The upper disc of our fan wheel leads air from a fixed inlet ring into seven evenly spaced blades. Heights are from the blades' top edges, which are flat.

The inlet ring is 190 mm across its outside, and its lower end is at 17 mm. The wheel should lap it by 5 mm with a radial gap of 3 mm, to limit backflow. The lid above is at 35.5 mm.

The blades are 1.5 mm aluminium 5052 and reach from 100 to 152 mm from the axis. Each follows an arc of 200 mm radius centred 115 mm from the axis. Two tabs stand up from it, 4 mm wide and 1.5 mm high, at 32 and 44 degrees about the arc's centre, counter-clockwise from the line to the axis as seen from above.

At the top speed of 1,800 rpm each blade pulls outward with 112 N, half of it on this disc. Air is at 5 to 40 °C. We build 3,000 wheels a year.

A round disc that turns up into a neck is a natural shape for spinning, which needs only a chuck. I use 1.5 mm 5052, so that it welds to the blades.

The neck is 196 mm inside, which gives (196 - 190) / 2 = 3 mm round the inlet ring. It rises to 22 mm and so laps the ring by 5 mm. The top 5.5 mm of it is straight, so the wheel's side of the gap stays cylindrical over the whole lap.

Below that, a bend of 16.5 mm radius on the air side turns the flow outward without a sharp edge. The flange is flat from 114.5 mm radius, and the innermost tabs, at 119 mm, come through the flat.

The tab holes are drilled after spinning. At 4.5 mm they pass the tab's 4.3 mm diagonal, so round holes do. Each tab takes 28 N on 6 mm², about 5 MPa. The disc is 310 mm across and leaves a narrow rim for welding the blades' tips.

CAD program (build123d, mm):

```python
"""Impeller shroud."""

from build123d import *

SHEET = 1.5
CLEAR = {3: 3.4, 4: 4.5, 5: 5.5, 6: 6.6}
FOOT_L = 1210
TOE = 2.5
LENGTH = FOOT_L - 2 * TOE
WHEEL_D = 310
BLADES = 7
BLADE_R = 200
BLADE_CENTRE = 115
BLADE_FROM = 20
TOP_TABS = (12, 24)
EYE_D, EYE_R, EYE_H = 196, 15, 22
BLADE_PLACES = [Rot(0, 0, 360 * k / BLADES) * Pos(-BLADE_CENTRE, 0) * Rot(0, 0, BLADE_FROM) for k in range(BLADES)]


def folded(points, t=SHEET, radius=None):
    """Section of folded sheet, which lies to the left of the line through the points."""
    with BuildSketch() as section:
        with BuildLine():
            Polyline(*points)
            offset(amount=t, side=Side.LEFT, kind=Kind.INTERSECTION)
        make_face()
        for before, corner, after in zip(points, map(Vector, points[1:]), points[2:]):
            turn = 1 if (corner - before).cross(Vector(after) - corner).Z > 0 else -1
            outside, inside = section.vertices().sort_by_distance(corner)[:2][::turn]
            fillet(inside, radius or t)
            fillet(section.vertices().sort_by_distance(outside)[0], (radius or t) + t)
    return section.sketch


def pierce(places, d):
    """Upright holes through the piece that is being built."""
    with Locations(*places):
        Cylinder(d / 2, LENGTH, mode=Mode.SUBTRACT)


def bell(outside, throat, radius, height):
    """A spun flange on z = 0 that turns up into a throat; the radius is the hollow one."""
    with BuildPart() as spun:
        revolve(Plane.XZ * folded([(throat / 2, height), (throat / 2, 0), (outside / 2, 0)], radius=radius), Axis.Z)
    return spun.part


def tab_places(*angles):
    return [at * Rot(0, 0, a) * Pos(BLADE_R, 0) for at in BLADE_PLACES for a in angles]


with BuildPart() as shroud:
    add(bell(WHEEL_D, EYE_D, EYE_R, EYE_H))
    pierce(tab_places(*TOP_TABS), CLEAR[4])

result = shroud.part
```
